A hollow drive shaft runs through a robot's forearm and needs its front bearing held at the wrist end. The same piece must help keep the wrist's gear grease out of the forearm.

Datum: a shoulder inside the aluminium forearm tube, x towards the wrist. From there the tube's bore is 82 mm for 15 mm. The wrist's pilot fills the bore's last 4 mm; inside it a recess 43 mm wide is free up to x 18, where the shaft's gear begins.

The bearing is 20 × 32 × 7 mm, with its rear face at x 3. It must be held both ways, since it locates the shaft. Gear teeth on the shaft load it with about 370 N radially at peak; thrust is slight. Once fitted, the piece stays in the tube for life. Yearly need: 400.

I turn a disc from 6061-T6 bar. It matches the tube's aluminium, so the press fit does not slacken as the arm warms.

The rim is 82.06 mm in an 82 mm bore, 10 mm wide. It needs no screws and leaves no path for grease round the outside. It ends 1 mm short of the wrist's pilot.

The bearing's seat is 32.02 mm, with a gap for retaining compound, so the ring can be pulled out again. Behind it a 3 mm lip with a 28 mm bore stops the outer ring and stays clear of the inner one. In front, a groove of 33 × 1.6 mm takes a snap ring.

That groove starts where the rim ends, so a 40 mm boss carries the seat 4 mm further. It fits the 43 mm recess and leaves 2.4 mm of metal ahead of the groove. Seat and rim are turned true to each other, as the shaft's gear centre depends on them.

CAD program (CadQuery, mm):

```python
"""Bearing plate. z runs along the forearm towards the wrist; the tube's shoulder, x 0 in the brief, is at z 460."""

import cadquery as cq

BEARINGS = {"6000": (10, 26, 8), "6900": (10, 22, 6), "6902": (15, 28, 7), "6804": (20, 32, 7), "6806": (30, 42, 7), "6807": (35, 47, 7), "6814": (70, 90, 10)}
BONDED = {size: round(outside + 0.02, 2) for size, (_, outside, _) in BEARINGS.items()}  # seats with a gap for retaining compound
BORE_RING = {"groove": 33, "slot": 1.6, "t": 1.5, "edge": 28.4}
TUBE_BEARINGS = (256, 463)
TUBE_SEAT_R = BONDED["6804"] / 2
PLATE_RIM = 82.06
BEARING_PLATE = [(14, 460), (PLATE_RIM / 2, 460), (PLATE_RIM / 2, 470), (20, 470), (20, 474), (TUBE_SEAT_R, 474), (TUBE_SEAT_R, TUBE_BEARINGS[1]), (14, TUBE_BEARINGS[1])]
PLATE_GROOVE = (BORE_RING["groove"] / 2, *(TUBE_BEARINGS[1] + BEARINGS["6804"][2] + more for more in (0, BORE_RING["slot"])))


def outside_corner(edge):
    """All the turned edges but the foot of the collar and the foot of the bearing seat."""
    r, z = edge.radius(), edge.Center().z
    collar_foot = abs(r - 20) < 0.01 and abs(z - 470) < 0.01
    seat_foot = abs(r - TUBE_SEAT_R) < 0.01 and abs(z - TUBE_BEARINGS[1]) < 0.01
    return not (collar_foot or seat_foot)


radius, start, end = PLATE_GROOVE
plate = (
    cq.Workplane("XZ")
    .polyline(BEARING_PLATE)
    .close()
    .revolve(360, (0, 0), (0, 1))
    .edges("%CIRCLE")
    .filter(outside_corner)
    .chamfer(0.5)
)
groove = cq.Workplane("XY", origin=(0, 0, start)).circle(radius).extrude(end - start)

result = plate.cut(groove)
```
